- Closes one side of a grapple's welded head and carries its oil connections. 150 a year.
- Datum: middle of the lower edge, seen from inside; x sideways, y up.
- Stands between a base and a flange 111 mm apart, welded to both. Two corner walls meet its inner face at x = ±88.
- A relief valve bolts to the outer face with M8 screws at (0, 32) and (0, 54); its threads are 16 deep.
- Two G3/8 adapters with 22 mm hexagons pass from the valve into the head at (±24, 44).
- Two M16 bulkhead unions clamp at (±55, 77).
- M12 threads come up through the base under the plate at x = ±89.5. Neither plate nor weld may touch them.
- Outdoors, in mud and knocks.

The plate is welded on and has only flat features, so I laser-cut it from 12 mm S355 and drill just the valve's screw holes. At that thickness an M8 x 25 screw reaches 13 mm into the valve's 16 mm threads.

It is 194 mm wide. That leaves 9 mm beyond each corner wall for the weld to sit on.

The adapters' hexagons measure 25.4 mm over their corners, so their holes are 30 mm and the hexagons can pass right through. The unions get 17 mm holes, the valve screws 9 mm.

At each lower corner I cut an arch of 13 mm radius round the M12 thread. It runs out through the plate's end, so the thread stays open and the weld stops short of it.

The model, in CadQuery:

```python
"""Port plate."""

from math import cos, radians, sin
import cadquery as cq


def polar(r, angle, centre=(0, 0)):
    return centre[0] + r * cos(radians(angle)), centre[1] + r * sin(radians(angle))


def mirrored(points):
    """The right half of an outline or pattern, followed by its left half."""
    return [*points, *[(-p[0], *p[1:]) for p in reversed(points)]]


CLEAR = {8: 9, 10: 11, 12: 13.5, 16: 17, 20: 21}
OUTER_BOLTS = [polar(179, 30 * k) for k in range(12)]
WALL_H = 111
BOLT_ARCH, ARCHED_BOLT = 13, OUTER_BOLTS[1]  # arches keep the plate and its weld off the two M12 threads under it
PORT_T = 12
PORT_W = 194
GRIP_PORTS, GRIP_PORT_D, TURN_PORTS = mirrored([(24, 44)]), 30, mirrored([(55, 77)])
VALVE_SCREWS = [(0, 32), (0, 54)]

plate = (
    cq.Workplane("XY")
    .box(PORT_W, WALL_H, PORT_T, centered=(True, False, False))
    .pushPoints(mirrored([(ARCHED_BOLT[1], 0)]))
    .circle(BOLT_ARCH)
    .cutBlind(PORT_T)
)
for places, d in ((GRIP_PORTS, GRIP_PORT_D), (TURN_PORTS, CLEAR[16]), (VALVE_SCREWS, CLEAR[8])):
    plate = plate.cut(cq.Workplane("XY").pushPoints(places).circle(d / 2).extrude(PORT_T))

result = plate
```
